This cap closes a mower motor and holds its rear bearing. Datum: the stator's rear face, rearward positive; angles from the stator's key, counterclockwise as seen from behind.

- Stator: 45 mm outside, key 6.6 mm wide to radius 23.4; cap and stator may overlap 8 mm. Behind it, windings and insulator reach to 5, between radius 11.8 and 21.3, and the tabs' 6.6 mm wide shoulders to 7.2.
- Bearing, 16 x 5, at 2.5 to 7.5, pushed rearward with 20 N; it must stay true to the stator.
- Sensor magnet, 12 mm in diameter, at 9.8 to 12.3.
- Three M4 x 30 screws on radius 26, at 84, 204 and 324 degrees, into threads ahead at -20.5 to -10.1; 500 N each.
- Sensor board at 14.2, two 3.4 mm holes at x 7.5, y ±6 (x toward the key), 2.2 mm screws; its cover is 20.8 mm wide, and 24.8 mm over its lugs.
- Tabs, 4.8 x 0.8, radius 19.8, at 156, 180 and 204 degrees; their 6.6 x 3.4 receptacles start at 16.3 and get pulled sideways.

Damp air, 80 °C. Outer radius at most 35. 30,000 a year.

So many features in one piece call for injection moulding. PBT with 30 percent glass hardly swells in damp air, so its seats keep their size. A moulded seat wouldn't be true enough, so both are bored in one chucking: 44.95 mm for the stator, 4.5 mm deep, and 15.95 mm for the bearing. Each is 0.05 mm tight. From 20 to 80 °C the plastic grows by about 40 millionths per kelvin and steel by 12, which opens the bearing's seat by 0.03 mm and the stator's by 0.08 mm. So the bearing stays tight, but the stator's seat comes about 0.03 mm loose; the screws' 1,500 N then keep the cap in place, with some 225 N of friction at a coefficient of 0.15. Warm plastic creeps under the heads, which may in time cost half of the 1,500 N and leave some 110 N of friction. Should the cap slip all the same, that play lets it shift by only about 0.015 mm to a side at nominal sizes, so the bearing stays true.

A bulkhead 1.8 mm thick stops the bearing. Its 12.5 mm hole lets the shaft through and also takes the moulding gate, which is drilled out. Two ribs beside the key set the cap's angle.

Three ears, 14 mm long, carry the screws. They are a little narrower than the 8 mm heads, so 500 N gives about 16 MPa, which the plastic bears.

Funnels lead the tabs through the bulkhead. Behind it, pockets with 0.2 to 0.3 mm of play hold the receptacles, so most of a side pull stays off the tabs. Two bosses with pegs of 3.3 mm locate the board, and 1.9 mm pilot holes take its screws. Outer walls have 0.75 degrees of draft, and inside corners are rounded.

CAD program (FreeCAD, mm):

```python
"""Rear cap.

z = 0 is the cap's front rim, 4.5 mm ahead of the stator's rear face. Z points rearward, and X up, toward the stator's key.
STACK_AT, REAR_BEARING_AT and CAP_AT are stations counted from the gearmotor's mounting face.
"""

import math
import FreeCAD as App
import Part
from FreeCAD import Vector

LEAD_IN, BORE_CHAMFER = 0.4, 0.3
STACK_D = 45
SHEET_T = 0.5
SHEETS = 24
STACK_AT = 88.5
STACK_L = SHEETS * SHEET_T
KEY_W = 6.6
OUTER_GUARD = (18.9, 20)
TERMINAL_ANGLES = (156, 180, 204)
TAB_R = 19.8
RECEPTACLE_W, RECEPTACLE_T = 6.6, 3.4
ROTOR_BEARING = (5, 16, 5, 8.5, 2.8, 7)  # 625
REAR_BEARING_AT = 103
TIE_R = 26
TIE_ANGLES = (84, 204, 324)
CAP_D, CAP_L, CAP_AT, CAP_DRAFT = 48.2, 24.3, 96, 0.75
SKIRT_LOW = 21.5  # the wall's lower half is shorter
CAP_PRESS, CAP_STOCK = 0.05, 0.2  # at 80 C the bearing stays tight in the cap, and the screws hold the stack; both seats are bored in one chucking
CAP_WALL, CAP_ROOM_R = 1.7, 21.7
PAD_W, PAD_TOP, PAD_L, PAD_BLEND = 22.6, 25.4, 18.7, 1.2
CAP_EAR_W, CAP_EAR_R, CAP_EAR_L, TIE_HOLE, SCALLOP_D = 7.6, 29.6, 14, 4.4, 8.3
BULKHEAD_Z = REAR_BEARING_AT + ROTOR_BEARING[2] - CAP_AT
BULKHEAD_T, SHAFT_WAY_D = 1.8, 12.5
CAP_CORNER_R, CAP_ROOT_R = BULKHEAD_T / 2, 0.5  # inside corners between walls, and the roots of ribs and bosses
NOTCH_W = 25.2
CHAMBER_BOTTOM, CHAMBER_WALL = -9.8, 2  # the walled room of the Hall sensors
BOARD_SCREWS, BOSS_D, PILOT_HOLE = ((7.5, 6), (7.5, -6)), 5, 1.9
PEG_D, PEG_H = 3.3, 0.8  # on each boss: it locates the board
POCKET_FOOT, POCKET_TOP, POCKET_SPAN, POCKET_SWEEP = BULKHEAD_Z + 1, 30, (16.6, 23.1), 77  # the block whose pockets take side loads off the tabs
POCKET_PLAY, POCKET_GAP = 0.05, 4.4  # play at the pockets' floor; the gap in one of them lets a tie screw's head pass
FUNNEL_MOUTH, FUNNEL_THROAT, FUNNEL_L = (2.8, 5.8), (1.2, 5.2), 1.3  # leads each tab through the bulkhead
COVER_W = 20.8

ORIGIN, Z_AXIS = Vector(0, 0, 0), Vector(0, 0, 1)


def polar(radius, angle):
    return radius * math.cos(math.radians(angle)), radius * math.sin(math.radians(angle))


def slope(angle):
    return math.tan(math.radians(angle))


def outline(arcs, z, inset=0):
    """A closed wire of arcs (x, y, radius, start, end), with straight lines between them.

    It runs counterclockwise; an arc that turns clockwise is a hollow one.
    """
    runs = []
    for x, y, radius, start, end in arcs:
        r = radius - inset if end > start else radius + inset
        runs.append([Vector(x, y, z) + Vector(*polar(r, a), 0) for a in (start, (start + end) / 2, end)])
    edges = []
    for k, run in enumerate(runs):
        last = runs[k - 1][2]
        if last.distanceToPoint(run[0]) > 1e-6:
            edges.append(Part.LineSegment(last, run[0]).toShape())
        edges.append(Part.Arc(*run).toShape())
    return Part.Wire(edges)


def prism(arcs, z, height, taper=0):
    """The outline at z, extruded up or down; it narrows with a positive taper."""
    far = outline(arcs, z + height, abs(height) * slope(taper))
    return Part.makeLoft([outline(arcs, z), far], True, True)


def turned(profile):
    """A solid turned about Z from (r, z) points."""
    points = [Vector(r, 0, z) for r, z in profile]
    return Part.Face(Part.makePolygon(points + points[:1])).revolve(ORIGIN, Z_AXIS, 360)


def rounded_box(x0, x1, width, radius):
    """A rectangle from x0 to x1, even about the X axis, with round corners."""
    y = width / 2 - radius
    return [(x1 - radius, y, radius, 0, 90), (x0 + radius, y, radius, 90, 180),
            (x0 + radius, -y, radius, 180, 270), (x1 - radius, -y, radius, 270, 360)]


def blended_wall(angles, outside, width, corner, blend):
    """The round wall with a round-cornered lug at each angle."""
    wall = CAP_D / 2
    blend_y = width / 2 + blend
    blend_x = math.sqrt((wall + blend) ** 2 - blend_y ** 2)
    turn = math.degrees(math.atan2(blend_y, blend_x))
    corner_x, corner_y = outside - corner, width / 2 - corner
    lug = [(blend_x, -blend_y, blend, 180 - turn, 90), (corner_x, -corner_y, corner, -90, 0),
           (corner_x, corner_y, corner, 0, 90), (blend_x, blend_y, blend, 270, 180 + turn)]
    arcs = []
    for angle, following in zip(angles, angles[1:] + (angles[0] + 360,)):
        for x, y, r, start, end in lug:
            cx, cy = polar(math.hypot(x, y), math.degrees(math.atan2(y, x)) + angle)
            arcs.append((cx, cy, r, start + angle, end + angle))
        arcs.append((0, 0, wall, angle + turn, following - turn))
    return arcs


REGISTER_R, REAR_SEAT_R = (STACK_D - CAP_PRESS) / 2, (ROTOR_BEARING[1] - CAP_PRESS) / 2
REGISTER_PROFILE = [(REGISTER_R, 0, LEAD_IN), (REGISTER_R, STACK_AT + STACK_L - CAP_AT)]
REAR_SEAT_PROFILE = [(REAR_SEAT_R, REAR_BEARING_AT - CAP_AT - BORE_CHAMFER, BORE_CHAMFER), (REAR_SEAT_R, BULKHEAD_Z)]


def cap_outline():
    """The round wall, blended into its three ears."""
    return blended_wall(TIE_ANGLES, CAP_EAR_R, CAP_EAR_W, 2.4, 2)


def pad_outline():
    """The round wall, blended into the flat pad over the stator's key, which also takes a label."""
    return blended_wall((0,), PAD_TOP, PAD_W, 1.6, PAD_BLEND)


def make_cap_room():
    """What the stator and the rear bearing take up, in front of the bulkhead; both seats and their shoulders have stock for boring."""
    seat, seat_r, bearing_r = REGISTER_PROFILE[1][1] - CAP_STOCK, REGISTER_R - CAP_STOCK, ROTOR_BEARING[1] / 2
    boss, pocket, floor = REAR_SEAT_PROFILE[0][1], REAR_SEAT_R - CAP_STOCK, BULKHEAD_Z - CAP_STOCK
    room = turned([(0, 0), (seat_r + 0.05, 0), (seat_r, seat), (CAP_ROOM_R, seat), (CAP_ROOM_R - 0.15, BULKHEAD_Z),
                   (bearing_r + 2.1, BULKHEAD_Z), (bearing_r + 1.95, boss), (pocket, boss), (pocket - 0.08, floor), (0, floor)])
    hollow = rounded_box(OUTER_GUARD[0] - 2, PAD_TOP - CAP_WALL + 0.1, PAD_W - 2 * CAP_WALL, 1.2)
    room = room.fuse(prism(hollow, 0, BULKHEAD_Z, 0.5)).removeSplitter()  # the hollow of the pad
    top = max(room.Faces, key=lambda face: face.CenterOfMass.z)
    room = room.makeFillet(CAP_CORNER_R, top.Edges)
    # two ribs that clock the cap on the stack's key
    rib_x = STACK_D / 2 - 0.1
    rib = prism(rounded_box(rib_x, rib_x + 3, 1.3, 0.3), BULKHEAD_Z, -BULKHEAD_Z, 0.5)
    for side in (1, -1):
        room = room.cut(rib.translated(Vector(0, side * (KEY_W / 2 + 0.85), 0)))
    # the ribs' upright roots; the fillet runs on round each rib along the bulkhead
    roots = [e for e in room.Edges
             if e.CenterOfMass.x > 23.5 and abs(e.CenterOfMass.y) < 6 and 1 < e.CenterOfMass.z < BULKHEAD_Z - 2]
    return room.makeFillet(CAP_ROOT_R, roots)


def pocket_block_outline(outer=POCKET_SPAN[1]):
    inner, corner = POCKET_SPAN[0], 1.2
    first, last = TERMINAL_ANGLES[1] - POCKET_SWEEP / 2, TERMINAL_ANGLES[1] + POCKET_SWEEP / 2
    outer_r, inner_r = outer - corner, inner + corner
    a = math.degrees(math.asin(corner / outer_r))
    b = math.degrees(math.asin(corner / inner_r))
    return [(0, 0, outer, first + a, last - a),
            (*polar(outer_r, last - a), corner, last - a, last + 90),
            (*polar(inner_r, last - b), corner, last + 90, last - b + 180),
            (0, 0, inner, last - b, first + b),
            (*polar(inner_r, first + b), corner, first + b + 180, first + 270),
            (*polar(outer_r, first + a), corner, first - 90, first + a)]


def make_cap_well():
    """The hollow behind the bulkhead, round the sensor chamber's wall, the pockets' block and the screws' scallops."""
    floor = BULKHEAD_Z + BULKHEAD_T
    depth = CAP_L - floor
    narrowing = depth * slope(1)
    well_r = CAP_D / 2 - CAP_L * slope(CAP_DRAFT) - CAP_WALL
    scallop_r = SCALLOP_D / 2 + CAP_WALL - 0.2
    well = Part.makeCone(well_r - narrowing, well_r, depth, Vector(0, 0, floor))
    for a in TIE_ANGLES:
        well = well.cut(Part.makeCone(scallop_r + narrowing, scallop_r, depth, Vector(*polar(TIE_R, a), floor)))
    well = well.cut(prism(rounded_box(CHAMBER_BOTTOM - 0.1, CAP_D, COVER_W + 0.2, 3), floor, depth, 1))
    well = well.cut(prism(pocket_block_outline(CAP_EAR_R), POCKET_FOOT, POCKET_TOP - POCKET_FOOT, 0.5))
    well = well.removeSplitter()
    at_wall = [e for e in well.Edges
               if floor + 1 < e.CenterOfMass.z < CAP_L - 1 and math.hypot(e.CenterOfMass.x, e.CenterOfMass.y) > TAB_R]
    well = well.makeFillet(CAP_CORNER_R + 0.1, at_wall)
    bottom = min(well.Faces, key=lambda face: face.CenterOfMass.z)
    return well.makeFillet(CAP_CORNER_R, bottom.Edges)


def make_sensor_chamber():
    """The Hall sensors' room, with the bosses of the board's screws tied to its walls."""
    floor = BULKHEAD_Z + BULKHEAD_T
    width = COVER_W - 2 * CHAMBER_WALL
    chamber = prism(rounded_box(CHAMBER_BOTTOM + CHAMBER_WALL, PAD_TOP - CAP_WALL - 0.2, width, 1.5), PAD_L, floor - PAD_L, 1)
    bottom = min(chamber.Faces, key=lambda face: face.CenterOfMass.z)
    chamber = chamber.makeFillet(CAP_CORNER_R, bottom.Edges)
    for x, y in BOARD_SCREWS:
        slot = [(x, max(y, 3 * y), BOSS_D / 2, 0, 180), (x, min(y, 3 * y), BOSS_D / 2, 180, 360)]
        chamber = chamber.cut(prism(slot, PAD_L, floor - PAD_L, -1))
    # the bosses' upright roots; the fillet runs on round each boss along the floor
    roots = [e for e in chamber.Edges
             if abs(e.CenterOfMass.y) > width / 2 - 0.4 and abs(e.CenterOfMass.x - BOARD_SCREWS[0][0]) < BOSS_D / 2 + 1
             and floor + 1.2 < e.CenterOfMass.z < PAD_L - 1]
    return chamber.makeFillet(CAP_ROOT_R, roots)


def tab_way(size):
    """A rectangle about the tab that stands on +X; size is (radial, across)."""
    return rounded_box(TAB_R - size[0] / 2, TAB_R + size[0] / 2, size[1], 0.3)


def make_terminal_way():
    """A funnel for the tab, its slot through the bulkhead, and the receptacle's pocket."""
    floor = BULKHEAD_Z + BULKHEAD_T
    pocket_t, pocket_w = RECEPTACLE_T + POCKET_PLAY, RECEPTACLE_W + POCKET_PLAY
    mouth, throat = tab_way(FUNNEL_MOUTH), tab_way(FUNNEL_THROAT)
    funnel = Part.makeLoft([outline(mouth, BULKHEAD_Z), outline(throat, BULKHEAD_Z + FUNNEL_L)], True, True)
    pocket = rounded_box(TAB_R - pocket_t / 2, TAB_R + pocket_t / 2, pocket_w, 0.8)
    return funnel.multiFuse([
        prism(mouth, BULKHEAD_Z, -1),
        prism(throat, BULKHEAD_Z + FUNNEL_L, BULKHEAD_T - FUNNEL_L),
        prism(pocket, floor, POCKET_TOP - floor, -0.5),
    ]).removeSplitter()


def make_cap_moulding():
    cap = prism(cap_outline(), 0, CAP_EAR_L, CAP_DRAFT)
    cap = cap.fuse(prism(pad_outline(), 0, CAP_L, CAP_DRAFT)).removeSplitter()
    cap = cap.cut(make_cap_room())
    cap = cap.cut(make_cap_well())
    cap = cap.cut(make_sensor_chamber())
    cap = cap.cut(prism(rounded_box(CHAMBER_BOTTOM - 0.5, CAP_D, NOTCH_W, 1), PAD_L, CAP_L - PAD_L, -1))  # where the cover lies
    cap = cap.cut(prism(rounded_box(-CAP_D, polar(TIE_R, TIE_ANGLES[0])[0], 2 * CAP_D, 1), SKIRT_LOW, CAP_L, -1))
    cap = cap.fuse(prism(pocket_block_outline(), POCKET_FOOT, POCKET_TOP - POCKET_FOOT, 0.5)).removeSplitter()
    way_through = make_terminal_way()
    for a in TERMINAL_ANGLES:
        cap = cap.cut(way_through.rotated(ORIGIN, Z_AXIS, a))
    gap = prism(rounded_box(TAB_R, TIE_R, POCKET_GAP, 0.3), CAP_EAR_L, POCKET_TOP - CAP_EAR_L, -0.5)
    cap = cap.cut(gap.rotated(ORIGIN, Z_AXIS, TERMINAL_ANGLES[2]))
    for a in TIE_ANGLES:
        x, y = polar(TIE_R, a)
        cap = cap.cut(Part.makeCone(SCALLOP_D / 2, SCALLOP_D / 2 + 0.15, POCKET_TOP - CAP_EAR_L, Vector(x, y, CAP_EAR_L)))
        cap = cap.cut(Part.makeCone(TIE_HOLE / 2 - 0.05, TIE_HOLE / 2 + 0.08, CAP_EAR_L, Vector(x, y, 0)))
    # the way for the shaft and its sensor magnet
    cap = cap.cut(Part.makeCylinder(SHAFT_WAY_D / 2, BULKHEAD_T + 1, Vector(0, 0, BULKHEAD_Z - 1)))
    for x, y in BOARD_SCREWS:
        cap = cap.fuse(Part.makeCone(PEG_D / 2, PEG_D / 2 - 0.05, PEG_H, Vector(x, y, PAD_L))).removeSplitter()
        hole_z = BULKHEAD_Z + 0.8
        cap = cap.cut(Part.makeCylinder(PILOT_HOLE / 2, PAD_L + PEG_H - hole_z, Vector(x, y, hole_z)))
    return cap


cap = make_cap_moulding()
for (r, z, lead), shoulder in (REGISTER_PROFILE, REAR_SEAT_PROFILE):
    cap = cap.cut(turned([(0, z), (r + lead, z), (r, z + lead), shoulder, (0, shoulder[1])]))

result = cap.removeSplitter()
Part.show(result)
```
